To steer, our helicopter drone slides a sleeve along its spinning tail shaft. The part wanted here stands still, holds the bearing on that sleeve, and takes the push of the servo's rod.

Datum: the shaft's axis, at the middle of the bearing. The bearing is 12 x 21 x 5, and the part carries its outer race. The rod runs parallel to the shaft and ends in a ball, whose centre is 25 below the axis and 21.5 ahead of it, in the bearing's middle plane. An M3 screw through the ball points aft, and the ball seats 4.5 behind its centre.

The rod pushes and pulls with up to 90 N, many times a second. The shaft turns at 6,040 rpm, in rain and from -40 to +40 °C. Play here is felt directly in the steering. Ten a year.

Push and pull both have to reach the race without play. The seat is 21.03 wide for a bonded fit with retaining compound, because a plain fit in aluminium loosens with heat. A lip 1 thick with a bore of 18 gives the race a stop, and touches only its outer ring.

Around the seat the wall is 3. From there a lug drops to the rod, 10 wide, with a face 17 ahead of the axis for the ball and an M3 thread 9 deep. The whole part is 7 thick, the bearing's width plus 1 on either side.

At the lug's root, 90 N acts about 12 away: 1.1 N m on 82 mm³, or 13 MPa. The lug is thus stiff rather than highly stressed, which steering needs.

The outline is milled from 7075 plate and the seat is bored in the same clamping. Only the M3 hole needs a second one.

CAD program (CadQuery, mm):

```python
"""Slider ring. Its z axis runs along the tail shaft and its y axis downward."""

import cadquery as cq

LEAD = 0.5  # lead-in chamfer of seats and shaft ends
BOND = 0.03  # play of a seat that is bonded with retaining compound

SLIDER_BEARING = (12, 21, 5)
TAIL_ROD_DROP = 25
RING_FACE = 17

half, r = SLIDER_BEARING[2] / 2, SLIDER_BEARING[1] / 2 + 3

# corners (u, v, radius)
corners = [
    (-r, -r, r - 0.1),
    (r, -r, r - 0.1),
    (r, 9, r - 0.1),
    (-7, TAIL_ROD_DROP - 4, 4),
    (-7, TAIL_ROD_DROP + 4, 2),
    (-RING_FACE, TAIL_ROD_DROP + 4, 1),
    (-RING_FACE, TAIL_ROD_DROP - 6, 4),
    (-r, 6, 10),
]

piece = (
    cq.Workplane("XY", origin=(0, 0, -half - 1))
    .polyline([(u, v) for u, v, _ in corners])
    .close()
    .extrude(2 * half + 2)
)
for u, v, radius in corners:
    piece = piece.edges("|Z").edges(cq.selectors.NearestToPointSelector((u, v, 0))).fillet(radius)

# bearing seat with its lead-in
piece = (
    piece.faces("<Z")
    .workplane(origin=(0, 0, 0))
    .cboreHole(SLIDER_BEARING[1] - 3, SLIDER_BEARING[1] + BOND, 2 * half + 1)
)
piece = (
    piece.faces("<Z")
    .edges(cq.selectors.NearestToPointSelector((0, 0, -half - 1)))
    .chamfer(LEAD)
)

# tail rod hole
piece = piece.faces("<X").workplane(origin=(-RING_FACE, TAIL_ROD_DROP, 0)).hole(3, 9)

result = piece
```
